- Brings argon, oxygen or nitrogen from an earthed line into a ceramic isolator, in vacuum.
- Datum: source axis; height 0 at the deck's rear face, positive towards the front.
- Line: 1/4 inch face seal, male side here. Thread 9/16-18, bore 4.6 mm, sealing bead on a 7.85 mm circle, its crest at -52.
- Deck: 5 mm thick, 21.4 mm hole, three M4 threads at radius 15, at 30°, 150° and 270°.
- Isolator: M12 × 1 internal thread, end face at 2.5. A graphite ring, 18 × 12.2 × 0.5 mm, seals against it.
- A coil spring, 10 mm across, bears on the inlet's end at 13.
- An earthed cover at -30 to -32 has a 20 mm hole for the inlet.
- The line's nut is tightened in place, and its torque must not reach the ceramic.
- 120 a year.

Turning the whole inlet from one 316L bar avoids a weld in the gas path and gives a straight 4.6 mm bore from seal to isolator.

The nut's torque decides the middle. A flange 39 mm across and 4 mm thick lies behind the deck and takes three M4 screws, which carry the torque into the steel. A 16 mm hexagon, 12 mm long, lets a second spanner, a thin one once the cover is on, hold against the nut. Its corners stay within 19 mm, so the cover passes over it.

In front, a 21 mm boss centres the inlet in the deck with 0.2 mm of radial play. Its face, 2 mm up, presses the graphite ring. The M12 × 1 stud is 11 mm long and ends at 13, where the spring sits round the bore. The neck behind the flange is 19 mm, which leaves 2 mm beside each M4 screw head.

The model, in CadQuery:

```python
"""Gas inlet."""

import math

import cadquery as cq


def spaced(count, first):
    return [first + 360 * i / count for i in range(count)]


CLEAR = {2.5: 2.9, 3: 3.4, 4: 4.5, 5: 5.5}
BRACKET_ZS = (63, 202)
PORT_Z = 1
BRACKET_T = 10
DECK_T = 5
DECK_TOP = BRACKET_ZS[0] - BRACKET_T / 2
DECK_Z = DECK_TOP - DECK_T
SEAL_THREAD = 14.29
SEAL_NOSE = 12.2
SEAL_NOSE_L = 4.8
SEAL_L = 15.7
GAS_BORE, BEAD_D, BEAD_H, BEAD_R = 4.6, 7.85, 0.4, 1  # face seal 1/4
HEX_AF, HEX_R, HEX_L, INLET_D, INLET_T, BOSS_D, BOSS_L = 16, 9.5, 12, 39, 4, 21, 2
INLET_SCREW, INLET_R, INLET_ANGLES = 4, 15, spaced(3, 30)  # these screws take the torque of the face seal's nut
GAS_THREAD = 12
GAS_THREAD_L = 11
INLET_L, INLET_TOP = DECK_Z - PORT_Z, BOSS_L + GAS_THREAD_L

NOSE_Z = BEAD_H - INLET_L
INLET_LOWER = [(SEAL_NOSE / 2, NOSE_Z), (SEAL_NOSE / 2, SEAL_NOSE_L - INLET_L), (SEAL_THREAD / 2, SEAL_NOSE_L + 1 - INLET_L),
               (SEAL_THREAD / 2, SEAL_L - INLET_L), (HEX_R, SEAL_L - INLET_L), (HEX_R, -INLET_T), (INLET_D / 2, -INLET_T)]
INLET_UPPER = [(GAS_THREAD / 2 - 0.7, INLET_TOP), (GAS_THREAD / 2, INLET_TOP - 0.7), (GAS_THREAD / 2, BOSS_L),
               (BOSS_D / 2, BOSS_L), (BOSS_D / 2, 0), (INLET_D / 2, 0)]

body = (
    cq.Workplane("XZ")
    .polyline([(GAS_BORE / 2, NOSE_Z), *INLET_LOWER, *INLET_UPPER[::-1], (GAS_BORE / 2, INLET_TOP)])
    .close()
    .revolve(360, (0, 0, 0), (0, 1, 0))
)
bead = (
    cq.Workplane("XZ")
    .moveTo(BEAD_D / 2, BEAD_R - INLET_L)
    .circle(BEAD_R)
    .revolve(360, (0, 0, 0), (0, 1, 0))
)
around_hex = (
    cq.Workplane("XY", origin=(0, 0, SEAL_L - INLET_L))
    .circle(INLET_D / 2)
    .polygon(6, HEX_AF / math.cos(math.pi / 6))
    .extrude(HEX_L)
)

result = (
    body.union(bead)
    .cut(around_hex)
    .copyWorkplane(cq.Workplane("XY"))
    .polarArray(INLET_R, INLET_ANGLES[0], 360, len(INLET_ANGLES))
    .hole(CLEAR[INLET_SCREW])
)
```
